The liquid-cooled engine of a drone is filled through an upright column at the highest point of its coolant circuit. The column also takes the coolant's expansion. Heights count from its lower end.

- A base with the hose ports screws in from below by an M30 × 1.5 male thread, up to 10 mm high. Its flange is 36 mm across.
- A split clamp, 36 mm bore, grips the column from 9.5 to 18.5 mm.
- A keeper plate, 2 mm thick with an opening of 33.6 mm, lies on the clamp and must fix the column's height.
- The top takes a standard pressure cap with an M34 × 1.5 female thread, 10 mm deep, which seals on the rim.
- Room inside for at least 70 ml.
- Coolant at 100 °C, at most 122 °C and 1.1 bar; engine vibration.
- One per aircraft, 100 a year.

Pressure asks for little: at 1.1 bar even a 2 mm wall on a 28 mm bore sees 0.8 MPa. The threads and the keeper's groove set the wall instead. I turn the column from thick-walled 6061 tube, one end at a time, which gives both threads and the clamp's seat without a weld that could leak.

It is 150 mm high. The 28 mm bore above the lower thread holds 84 ml. The lower body is 35.95 mm across and slides into the 36 mm clamp. A groove from 18.2 to 20.8 mm takes the keeper with 0.3 mm to spare at each face. Its floor is 33 mm across, which leaves 2.5 mm of wall. With the keeper in it, vibration cannot walk the column through the clamp.

The lower thread ends in a relief, so the base can screw fully home. At the top a 38 mm collar stands under the cap's thread. Its upper face, at 139 mm, lies 11 mm below the rim, 1 mm more than the cap is deep. With only 10 mm the cap lands on the collar when its seal has only touched the rim, and hot coolant can leak past; the further 1 mm lets the cap squeeze its seal. Between groove and collar the outside has a bead and narrows to 32 mm.

The part in build123d (millimetres):

```python
"""Filler column. The coolant's header tank."""

from build123d import *

X = Vector(1, 0, 0)
Y = Vector(0, 1, 0)
CUT = Mode.SUBTRACT
ARM_Z = 440
COLUMN_Z = 426
COLUMN_D = 35.95
COLUMN_BORE = 28
COLUMN_H = 150
COLUMN_THREAD = 30
COLUMN_THREAD_L = 10
COLUMN_BEAD = 38
COLUMN_NECK = 32
CAP_THREAD = 34
CAP_SEAT = 10
CAP_GAP = 1  # keeps the collar clear of the cap, which can then squeeze its seal
COLUMN_CLAMP_T = 9
KEEPER_T = 2
KEEPER_GROOVE = 33
KEEPER_Z = ARM_Z + COLUMN_CLAMP_T / 2


def outline(points, radius=0):
    """A polygon with rounded corners."""
    area = sum(a[0] * b[1] - a[1] * b[0] for a, b in zip(points, [*points[1:], points[0]]))
    with BuildSketch() as plan:
        Polygon(*(points if area > 0 else points[::-1]), align=None)
        if radius:
            fillet(plan.vertices(), radius)
    return plan.sketch


def turned(profile, axis=Axis.Z, mode=Mode.ADD):
    """Revolves a closed profile of (diameter, height) about a main axis."""
    radial = Y if axis == Axis.X else X
    plane = Plane(origin=(0, 0, 0), x_dir=radial, z_dir=radial.cross(axis.direction))
    revolve(plane * outline([(d / 2, h) for d, h in profile]), axis, mode=mode)


def groove(floor, d, heights):
    low, high = heights
    turned([(floor, low), (d + 1, low), (d + 1, high), (floor, high)], mode=CUT)


COLUMN_OUTSIDE = [(COLUMN_D, 0), (COLUMN_D, 92), (COLUMN_BEAD, 93), (COLUMN_BEAD, 97), (COLUMN_NECK, 122), (COLUMN_NECK, 126), (COLUMN_BEAD, 132), (COLUMN_BEAD, COLUMN_H - CAP_SEAT - CAP_GAP),
                  (COLUMN_NECK - 0.4, COLUMN_H - CAP_SEAT - CAP_GAP), (COLUMN_NECK - 0.4, COLUMN_H - CAP_SEAT + 3), (CAP_THREAD, COLUMN_H - CAP_SEAT + 3), (CAP_THREAD, COLUMN_H - 1), (CAP_THREAD - 2, COLUMN_H)]
COLUMN_INSIDE = [(COLUMN_THREAD, 0), (COLUMN_THREAD, COLUMN_THREAD_L), (COLUMN_THREAD + 0.6, COLUMN_THREAD_L), (COLUMN_THREAD + 0.6, COLUMN_THREAD_L + 4), (COLUMN_BORE, COLUMN_THREAD_L + 4), (COLUMN_BORE, COLUMN_H)]
COLUMN_GROOVE = (KEEPER_Z - COLUMN_Z - 0.3, KEEPER_Z - COLUMN_Z + KEEPER_T + 0.3)

with BuildPart() as column:
    turned([*COLUMN_OUTSIDE, *COLUMN_INSIDE[::-1]])
    groove(KEEPER_GROOVE, COLUMN_D, COLUMN_GROOVE)

result = column.part
```
